All the connections of the detector's electronics box go through its rear wall, and that wall is yours. It closes the end of a folded aluminium cover, 1.9 mm thick, which is 320.2 mm wide inside and 105.1 high from its lower edge to its roof, with 2 mm inner corner radii. The joint must be permanent and tight to IP65.

It carries six parts with M16 necks and 19 mm nuts: the pod's cable socket, the radio link's cable socket, an alarm 22 mm across, a switch, a charging socket and a vent. It also carries two SMA aerial sockets, whose rods are 17 mm thick and turn upward. Cable plugs are 21 mm across. The pod's cable comes over the roof on the centreline; the link's lead goes down to the chassis on the right. Inside, a frame runs round 8 to 11 mm above the lower edge, with nuts up to 21 mm at 0, ±74 and ±148 from the centreline. It is welded to all four walls, yours included, and the box's floor seals against its underside with a gasket. We make thirty.

A flat plate is enough, so I laser-cut it from the cover's own 1.9 mm 5052. It fits inside the fold and is welded along its sides and top, and to the inner frame along its full width, then coated with the cover. The weld to the frame must be tight too: the gasket lies under the frame, so a gap there would let water past it. The upper corners have a 2.3 mm radius, a little more than the fold's 2, so the plate seats on its edges and not in the bend.

The layout follows the cables. The pod's socket is on the centreline, 68 mm up. The aerials stand highest, at 78 mm and 46 either side of it, so their rods clear the pod's plug. The link's socket is low on the right, at 33 mm, close to where its lead goes down; its nut still passes above the inner frame's nuts. The alarm sits 30 mm above it. Switch and charging socket are on the left, away from both leads, and the vent is on the right.

All six M16 holes are 16.4 mm, so one cut size serves them. The aerial holes are 6.7.

The model, in CadQuery:

```python
"""Cover rear."""

import cadquery as cq

PANEL_HOLE = 16.4
CORNER_GAP = 0.3
RAIL = 30
RAIL_Z = 343
MOUNT_H = 25
BEAM_T = 6.35
DECK_T = 4.76
DECK_Z = RAIL_Z + RAIL + MOUNT_H + BEAM_T + DECK_T
EBOX_W = 324
EBOX_H = 107
BOX_T = 1.9
BOX_R = 2
EBOX_DRIP = 3
EBOX_Z0 = DECK_Z + EBOX_DRIP
AERIAL_Y = 46
AERIAL_Z = 490
EBOX_PORTS = {"pod": (0, 480), "link": (120, 445), "alarm": (115, 475), "switch": (-115, 475), "charge": (-80, 460), "vent": (80, 460)}
SIDES = (-1, 1)


def make_cover_front():
    half = EBOX_W / 2 - BOX_T
    return (
        cq.Workplane("YZ")
        .rect(2 * half, EBOX_H - BOX_T, centered=(True, False))
        .extrude(BOX_T)
        .edges("|X and >Z")
        .fillet(BOX_R + CORNER_GAP)
    )


plate = (
    make_cover_front()
    .faces(">X")
    .workplane(origin=(BOX_T, 0, 0))
    .pushPoints([(y, z - EBOX_Z0) for y, z in EBOX_PORTS.values()])
    .hole(PANEL_HOLE)
    .pushPoints([(s * AERIAL_Y, AERIAL_Z - EBOX_Z0) for s in SIDES])
    .hole(6.7)  # SMA
)

result = plate
```
